- A small aircraft holds its height by a pressure sensor on its circuit board. Draughts from the propellers reach the board and would read as changes of height.
- This part must calm the air at the sensor and still let slow pressure changes through.
- Heights are from the board's top face.
- It rests on a square frame of double-sided tape round the sensor: 13 x 13 mm outside, 7 x 7 mm window, top at 1.5. The tape holds it.
- The next part above is at 13.7.
- No load but its own weight and vibration.
- Nothing may clog or touch the sensor's port. The sensor's top is at 1.
- One per aircraft, 60,000 a year.

Open-cell foam does both jobs: its pores slow a gust but pass a steady change of pressure. Closed-cell foam would seal the window.

The pad is 13 x 13 mm, the same as the tape frame, so a worker can place it by its edges and it sticks along the full 3 mm border. It has no adhesive of its own, because a film across the window would block the pores. At 4 mm thick its top is at 5.5, far below the part above, so nothing squeezes the cells shut. Air can enter through the top and all four sides.

A steel-rule die cuts it from sheet. The corners have a 1 mm radius, which a bent rule can follow.

CAD program (build123d, mm):

```python
"""Barometer foam. Its underside is on z = 0, which is 1.5 above the board's top face."""

import math
from build123d import *

DRAFT = 0.6
PAD_CORNER = 1
BAROMETER_FOAM = (13, 13, 4)


def tan(degrees):
    return math.tan(math.radians(degrees))


class Slab(BasePartObject):
    """A rib, pad or pocket along z: length x width with a corner radius at start, growing by its draft toward end."""

    def __init__(self, length, width, start, end, draft=DRAFT, radius=0, mode=Mode.ADD):
        grow = max(abs(end - start) * tan(draft), 0)
        wide, narrow = (end, start) if draft > 0 else (start, end)
        face = Face.make_rect(length + 2 * grow, width + 2 * grow, Plane((0, 0, wide), (1, 0, 0), (0, 0, narrow - wide)))
        if radius:
            face = face.fillet_2d(radius + grow, face.vertices())
        way = Vector(0, 0, narrow - wide)
        super().__init__(Solid.extrude_taper(face, way, abs(draft)) if draft else Solid.extrude(face, way), mode=mode)


size = BAROMETER_FOAM

with BuildPart() as foam:
    Slab(size[0], size[1], 0, size[2], 0, PAD_CORNER)

result = foam.part
```
